- A mounting rim round the mouth of a radiator fan's shroud, to which the fan guard is bolted.
- Datum: fan axis, and the front edge of the shroud.
- The shroud is a rolled steel cylinder, 1,434 mm outside diameter and 3 mm thick. The rim is welded to it.
- The guard is 1,494 mm in diameter and 3 mm thick. It comes in two halves with 9 mm holes for six M8 screws on a 1,464 mm circle, at 43 degrees below, 17 above and 77 above the horizontal on each side.
- One person takes the guard off and puts it back, working from the front.
- Guard and attached covers weigh about 45 kg and shake with the fan.
- Hot, dusty air. 120 a year.

One person working from the front can't hold nuts behind the rim, so the rim itself has the threads. It is 10 mm thick, which gives an M8 screw 1.25 diameters of thread. Six screws share 45 kg, about 75 N each before vibration.

Cutting such a ring from plate would use a 10 mm square of 175 kg for a part of 11 kg. So 30 x 10 mm flat bar of S235 is rolled on edge into a hoop and closed by welding, then drilled and tapped.

The inside diameter of 1,434 mm fits over the shroud, whose thin edge it also keeps round. The outside of 1,494 mm matches the guard, so no edge stands out. The 1,464 mm bolt circle then falls in the middle of the bar, with 11 mm of steel on either side of each thread.

CAD program (FreeCAD, mm):

```python
"""Shroud flange. y runs backward along the fan axis, with the front edge of the shroud at y = 3900; z is up."""

import math
import FreeCAD as App
import Part
from FreeCAD import Vector


def circle_of(d, count, start=0, u=0, v=0):
    turns = [math.radians(start + 360 * k / count) for k in range(count)]
    return [(u + d / 2 * math.cos(a), v + d / 2 * math.sin(a)) for a in turns]


SIDES = (1, -1)
FAN_D = 1400
TIP_GAP = 14
SHROUD_Y = (3900, 4060)
GUARD_BOLTS = [(s * x, z) for s in SIDES for x, z in circle_of(1464, 6, -43)[:3]]  # clear of the covers and ribs on the fan guard
SHROUD_BORE = FAN_D + 2 * TIP_GAP
GUARD_D = 1494
SHROUD_FLANGE_T = 10


def disc(d, x=0, z=0):
    return Part.makeCylinder(d / 2, SHROUD_FLANGE_T, Vector(x, SHROUD_Y[0], z), Vector(0, 1, 0))


holes = [disc(SHROUD_BORE + 6)] + [disc(8, x, z) for x, z in GUARD_BOLTS]

result = disc(GUARD_D).cut(holes)
Part.show(result)
```
